Nine identical spacers go into each small racing quadcopter: six hold its two decks apart, and three tie the sides of its nose guard together.

- Distance to hold in both places: 35 mm.
- Both ends take an M3 screw through a 3.2 mm hole in 1.5 mm sheet. The screws reach 5 mm into the spacer at the decks and 4.5 mm at the guard.
- One guard spacer lies along the underside of a deck, with its axis 2.85 mm from the deck's face. It must not touch.
- Another passes over the battery, with its axis 4.5 mm above it, and carries an 80 g camera.
- Crashes pull and bend the spacers; screws are undone often for repairs.
- The spacers are in plain view.
- 9,000 a year.

The tightest place is under the deck, where the radius must stay below 2.85 mm. A 5 mm bar leaves 0.35 mm there and 2 mm over the battery, and still has 1 mm of wall outside an M3 thread.

I use bright 6061-T6 rod at its bought diameter, so its outside needs no turning. Aluminium holds threads that are undone often better than a plastic spacer would, at little mass. Blue anodising suits a part in plain view.

Each end is threaded 6.5 mm deep, beyond the 5 mm that the longest screw reaches, so a screw clamps the sheet before it runs out of thread. The drilling goes on to 9 mm, which gives the tap room to run out. The middle 17 mm stays solid. Chamfers of 0.3 mm take the burr off both ends, so they sit flat on the sheet.

CAD program (FreeCAD, mm):

```python
"""Long standoff."""

import FreeCAD as App
import Part
from FreeCAD import Vector

M3 = 3
STANDOFF_D, STANDOFF_EDGE = 5, 0.3
STANDOFF_THREAD, STANDOFF_DRILLED = 6.5, 9
DECK_GAP = 35
height = DECK_GAP

post = Part.makeCylinder(STANDOFF_D / 2, height)
post = post.makeChamfer(STANDOFF_EDGE, [e for e in post.Edges if isinstance(e.Curve, Part.Circle)])
for base, direction in (
    (Vector(0, 0, height), Vector(0, 0, -1)),
    (Vector(0, 0, 0), Vector(0, 0, 1)),
):
    post = post.cut(Part.makeCylinder(M3 / 2, STANDOFF_THREAD, base, direction))
    post = post.cut(Part.makeCylinder(2.5 / 2, STANDOFF_DRILLED, base, direction))

result = post
Part.show(result)
```
